This plate closes the top of a pool cleaner's suction foot, except where the turning valve cassette dips through it.

- Datum: the cassette's axis, rising 40 degrees from a point 46 mm above the floor; s runs up it from there.
- Cassette nose: 44 mm across at s -10, 44.8 mm at s 29, then a cone to 48.2 mm at s 31. It turns, has 1 mm of end play, and is pushed in blind from above. The valve's soft diaphragm stands out of its end, 43.8 mm across down to s -13, then tapering to 39 mm at its mouth, at s -17.
- Body: bore 67.6 mm at s 22, narrowing upward; two side windows, about 31 x 16 mm, their level lower edges 45.5 mm above the floor, one at each end of a horizontal diameter, for a latch.
- Foot: recess 37.5 to 39.5 mm above the floor, about 111 x 106 mm, faceted; it reaches 48 mm from the datum's point on the side where the axis rises, and 63.5 mm on the other; the body's flange lies on top.
- Load: up to 41 N down the axis when a jolt rebounds.
- It must stay in the body while the foot is off.
- Chlorinated water; no grease.
- Quantity: 30,000 a year.

A turning nose with no grease wants an even, open gap, not a rubbing seal. The socket is 45.5 mm across at its top and narrows with the nose, which leaves 0.35 mm all round. Above it a funnel has the same slope as the nose's cone and takes the 41 N over a ring instead of an edge.

The nose arrives blind, so four thin guides inside the skirt lead it to the funnel. Their inner edges run almost straight up from the socket's rim, 24.8 mm from the axis, to s 36, and only from there slope out to the skirt. Between two of them the nose can lie 4.3 mm off the axis, which keeps its 39 mm end 0.9 mm inside the funnel. With edges that slope all the way from the rim it could lie 7.9 mm off, and its end would land on the socket's rim, 2.7 mm outside the funnel. The guides clear the turning nose by 0.7 mm, twice the socket's gap.

The plate is ASA, injection moulded along the socket's axis. A skirt with a wall of 1.9 to 3.3 mm centres it in the body's bore. On each side a slot round three edges frees a tongue 20 mm wide, and the tongue carries a button that springs into the body's window. Slides in the mould form these tongues. The roof is 2.2 mm thick and closed but for the socket, so the foot's suction draws through the valve.

CAD program (CadQuery, mm):

```python
"""Inlet plate. It roofs the foot's suction chamber, and is closed but for the socket, in which the cassette's nose turns."""

import math
import cadquery as cq

DRAFT = math.tan(math.radians(1))
CORE_DRAFT = math.tan(math.radians(0.55))
TILT = 40
AXIS_AT = (15, 0, 46)
FLOOR = cq.Location((0, 0, 0), (0, TILT - 90, 0)) * cq.Location(tuple(-c for c in AXIS_AT))
SOCKET_TOP = 31
OPENING = [(63, 0), (61, 36), (21, 53), (-19, 50), (-48, 23), (-48.5, 0)]
PLATE_Z0 = 37.5
FLANGE_Z0 = 39.5
NECK_R = 48
BUTTON = [(-3, 46, 1.2), (27, 46, 6), (31.5, 62.5, 6.5), (11, 59, 22)]
BUTTON_R = 35.3
PLATE_MIDDLE, PLATE_GROW, PLATE_ROUND = (PLATE_Z0 + FLANGE_Z0) / 2, -1.5, 15
SOCKET_R, FUNNEL_R, FUNNEL_RISE, SOCKET_OUT_R = 22.75, 24.7, 1.4, 25.1
SKIRT_TOP, SKIRT_R, ROOF, ROOF_T = 46, 31.2, -17.5, 2.2
SKIRT = [(35, -100), (33.4, 22), (33.05, SKIRT_TOP - 1), (32.6, SKIRT_TOP)]  # outside, as (radius, station), 0.2 to 0.4 under the bore
GUIDES, GUIDE_T = 4, 1.2
GUIDE_R, GUIDE_BEND = FUNNEL_R + 0.1, 36  # the guides' inner edges rise from this radius, and slope out to the skirt only over this station
TONGUE_X0, TONGUE_X1, TONGUE_ROOT, TONGUE_Z, TONGUE_GAP = -13, 7, 40, BUTTON[0][1] - 1.2, 1.5


def turned(points):
    """A solid of (radius, z) points, revolved about Z."""
    return cq.Workplane("XZ").polyline(points).close().revolve(360, (0, 0, 0), (0, 1, 0))


def outline(corners, inset=0.0):
    """A closed wire in XY through anticlockwise (x, y, radius) corners, moved in by inset."""
    points = [cq.Vector(*c[:2]) for c in corners]
    arcs = []
    for k, corner in enumerate(corners):
        a = (points[k] - points[k - 1]).normalized()
        b = (points[(k + 1) % len(points)] - points[k]).normalized()
        turn = math.atan2(a.cross(b).z, a.dot(b))
        inward = cq.Vector(-a.y - b.y, a.x + b.x).normalized()
        at = points[k] + inward * (inset / math.cos(turn / 2))
        radius = max(corner[2] - math.copysign(1, turn) * inset, 0.3) if corner[2] else 0
        reach, rise = radius * abs(math.tan(turn / 2)), math.copysign(radius, turn) * (1 / math.cos(turn / 2) - 1)
        arcs.append((at - a * reach, at + inward * rise, at + b * reach))
    edges = []
    for corner, arc, following in zip(corners, arcs, arcs[1:] + arcs[:1]):
        edges += [cq.Edge.makeThreePointArc(*arc)] if corner[2] else []
        edges.append(cq.Edge.makeLine(arc[2], following[0]))
    return cq.Wire.assembleEdges(edges)


def across(corners, rows):
    """A side-view outline carried across the robot through (y, inset) rows."""
    return cq.Solid.makeLoft([outline(corners, inset).moved(cq.Location(cq.Plane.XZ((0, y, 0)))) for y, inset in rows], True)


def foot_outline(grow, radius=0):
    """The rim's opening, grown outward."""
    half = [(x, y, radius if y else 0) for x, y in OPENING]
    return outline(half + [(x, -y, r) for x, y, r in half[-2:0:-1]], -grow)


def above(z):
    """The room above a height over the floor, seen from the tube."""
    return cq.Workplane(origin=(0, 0, z)).rect(400, 400).extrude(400).val().moved(FLOOR)


def level_station(z, x=0.0):
    """The station at which a line x under the tube's axis reaches a height over the floor."""
    return (z - AXIS_AT[2] + x * math.cos(math.radians(TILT))) / math.sin(math.radians(TILT))


def socket_r(s):
    """The radius of the socket's bore at a station. It narrows toward the floor as the cassette's nose does."""
    return SOCKET_R + (s - SOCKET_TOP) * CORE_DRAFT


def funnel_station(r):
    """Where the funnel at the socket's top has radius r."""
    return SOCKET_TOP - (FUNNEL_R - r) * FUNNEL_RISE


def skirt_solid():
    """The inlet plate's spigot in the body, before it is cored."""
    return turned([(0, SKIRT[0][1]), *SKIRT, (0, SKIRT_TOP)])


def skirt_inside():
    """The room in the skirt over the roof, before the socket and the guides stand in it."""
    foot_r = SKIRT_R - (SKIRT_TOP - ROOF) * CORE_DRAFT
    return turned([(0, ROOF), (foot_r, ROOF), (SKIRT_R, SKIRT_TOP - 1.6), (SKIRT_R + 0.9, SKIRT_TOP), (0, SKIRT_TOP)])


def plate_hollow():
    """The recess under the roof, into which the diaphragm's mouth opens."""
    r, top = SKIRT_R + 0.2, ROOF - ROOF_T
    return turned([(0, top - 50), (r + 50 * CORE_DRAFT, top - 50), (r, top), (0, top)])


def tongue_prism(side, x0, x1, z, foot, top, draft):
    """A side-view outline carried out through the skirt: from x0 to x1 across it, over the height z and the station foot, up to the station top."""
    corner = (foot - level_station(z)) * math.tan(math.radians(TILT))
    corners = [(x0, foot, 0), (corner, foot, 0), (x1, level_station(z, x1), 0), (x1, top, 0), (x0, top, 0)]
    y0, y1 = SOCKET_OUT_R + 1, 2 * NECK_R
    return across(corners, [(side * y0, 0), (side * y1, (y0 - y1) * draft)])


def tongue_window(side):
    """The room round a tongue, down to the plate and the roof."""
    return tongue_prism(side, TONGUE_X0 - TONGUE_GAP, TONGUE_X1 + TONGUE_GAP, FLANGE_Z0 - 0.05, ROOF - 0.05, TONGUE_ROOT, CORE_DRAFT)


def tongue_slot(side):
    """The slot that frees a tongue on three sides."""
    return tongue_window(side).cut(tongue_prism(side, TONGUE_X0, TONGUE_X1, TONGUE_Z, ROOF + 2 * TONGUE_GAP, SKIRT_TOP, -CORE_DRAFT))


fall = (SKIRT_TOP - ROOF) * CORE_DRAFT
# Four guides and the funnel lead the nose into the socket. Below their bend the guides hold its end inside the funnel, also between two of them.
guide = (
    cq.Workplane("XY", origin=((SKIRT_R + 1) / 2, 0, ROOF - 1))
    .rect(SKIRT_R + 1, GUIDE_T + 2 * fall)
    .workplane(offset=SKIRT_TOP - ROOF + 1)
    .rect(SKIRT_R + 1, GUIDE_T)
    .loft()
)
moat = (
    skirt_inside()
    .cut(turned([(0, ROOF), (SOCKET_OUT_R + (SOCKET_TOP - ROOF) * DRAFT, ROOF), (SOCKET_OUT_R, SOCKET_TOP), (0, SOCKET_TOP)]))
    .intersect(above(FLANGE_Z0))
)
for k in range(GUIDES):
    moat = moat.cut(guide.rotate((0, 0, 0), (0, 0, 1), (180 + 360 * k) / GUIDES))
skirt = (
    skirt_solid()
    .intersect(above(PLATE_MIDDLE))
    .cut(moat)
    .cut(turned([(0, SOCKET_TOP), (GUIDE_R, SOCKET_TOP), (GUIDE_R + (GUIDE_BEND - SOCKET_TOP) * CORE_DRAFT, GUIDE_BEND),
                 (SKIRT_R + 0.2, SKIRT_TOP - 1.6), (SKIRT_R + 1.05, SKIRT_TOP + 0.1), (0, SKIRT_TOP + 0.1)]))
)
buttons = (
    turned([(SKIRT_R + 1, -30), (BUTTON_R + 0.2, -30), (BUTTON_R, 12), (SKIRT_R + 1, 24)])
    .intersect(across(BUTTON, [(-45, 0), (45, 0)]).moved(FLOOR))
)
reach = (FLANGE_Z0 - PLATE_Z0) / 2 / math.sin(math.radians(TILT))
plate_foot = foot_outline(PLATE_GROW, PLATE_ROUND).moved(cq.Location((0, 0, -reach)) * FLOOR * cq.Location((0, 0, PLATE_MIDDLE)))
plate = cq.Workplane(obj=cq.Solid.extrudeLinear(plate_foot, [], cq.Vector(0, 0, 2 * reach))).union(skirt)
# Each button stands on a tongue of the skirt. They latch the plate, and so keep the cassette in, while the footpad is off.
for side in (1, -1):
    plate = plate.cut(tongue_slot(side))
plate = plate.union(buttons).cut(plate_hollow())
# The funnel's cut ends just over the rim, so that it doesn't notch the guides.
plate = plate.cut(turned([(0, 2 * ROOF), (socket_r(2 * ROOF), 2 * ROOF), (SOCKET_R, funnel_station(SOCKET_R)),
                          (FUNNEL_R + 0.05, funnel_station(FUNNEL_R + 0.05)), (0, funnel_station(FUNNEL_R + 0.05))]))

result = plate
```
